Soft silicone tubes, 8 mm outside, run along the back wall of a wet bay and have to stay where they are laid. Five clips do this in each instrument, 300 a year.

The tube's axis lies 7 mm from the wall. The operator presses the tube in from the front with a thumb and pulls it out after each batch. The tubes run at different angles, so each clip has to be set at its own angle when it is fitted.

The wall is plastic, 2.9 mm thick, with a 1.7 mm hole at each clip's place. Its back is covered once the instrument is built. The drives and the electrics lie behind it, so no liquid may pass the hole. A 2.2 x 6.5 mm tapping screw, with a head 4.2 mm wide and 1.8 high, suits that hole. Nothing hard may press into the tube.

One screw lets the clip be turned to any angle, and under the tube it needs no wider foot. The foot is bedded in silicone sealant, which closes the screw's hole against splashes and, once cured, helps to keep the clip at its angle.

The floor under its head is 1 mm, at 6 mm from the tube's axis. The head's top then lies 4.2 mm from the axis, just below the tube's 4.0. The seat is 4.6 mm wide in a 7.5 mm stem, which leaves 1.45 mm of wall at each side.

The ring's bore is 7.8 mm, so it holds the 8 mm tube lightly. Its mouth is 6.4 mm wide and flares to about 7.4 mm; the soft tube gives way and the arms, 1.3 mm thick, need hardly bend. The foot is 13 mm wide and keeps the clip from rocking.

Three hundred small pieces a year, with an undercut ring and a sunk seat, suit printing from PA12 powder: it needs no tool and no supports, and the nylon is tough in thin arms.

The part in FreeCAD (millimetres):

```python
"""Wall clip."""

import FreeCAD as App
import Part
from FreeCAD import Vector

TUBE_D = 8
TUBE_CLIP_H = 7
TUBE_CLIP_L = 9
TUBE_CLIP_FOOT = 13
TUBE_CLIP_SOLE = 1.5
WALL_CLIP_STEM, WALL_CLIP_HOLE, WALL_CLIP_SEAT, WALL_CLIP_FLOOR = 7.5, 2.5, 4.6, 1  # the back wall's clips have a screw, sunk under the tube


def tube_clip(height, stem):
    """The tube runs along X through the origin; the foot lies that far down."""
    x = -TUBE_CLIP_L / 2
    along = Vector(1, 0, 0)
    ring = Part.makeCylinder(TUBE_D / 2 + 1.2, TUBE_CLIP_L, Vector(x, 0, 0), along)
    foot = Part.makeBox(TUBE_CLIP_L, TUBE_CLIP_FOOT, TUBE_CLIP_SOLE, Vector(x, -TUBE_CLIP_FOOT / 2, -height))
    post = Part.makeBox(TUBE_CLIP_L, stem, height, Vector(x, -stem / 2, -height))
    tube = Part.makeCylinder(TUBE_D / 2 - 0.1, TUBE_CLIP_L, Vector(x, 0, 0), along)
    points = [(-3.2, 0), (3.2, 0), (3.2, 2.6), (4.4, 5.2), (-4.4, 5.2), (-3.2, 2.6), (-3.2, 0)]
    mouth = Part.Face(Part.makePolygon([Vector(x, y, z) for y, z in points])).extrude(Vector(TUBE_CLIP_L, 0, 0))
    return ring.multiFuse([foot, post]).cut(tube).cut(mouth).removeSplitter()


height = TUBE_CLIP_H

clip = tube_clip(height, WALL_CLIP_STEM)
hole = Part.makeCylinder(WALL_CLIP_HOLE / 2, height, Vector(0, 0, -height))
seat = Part.makeCylinder(WALL_CLIP_SEAT / 2, height - WALL_CLIP_FLOOR, Vector(0, 0, WALL_CLIP_FLOOR - height))

result = clip.cut(seat).cut(hole).removeSplitter()
Part.show(result)
```
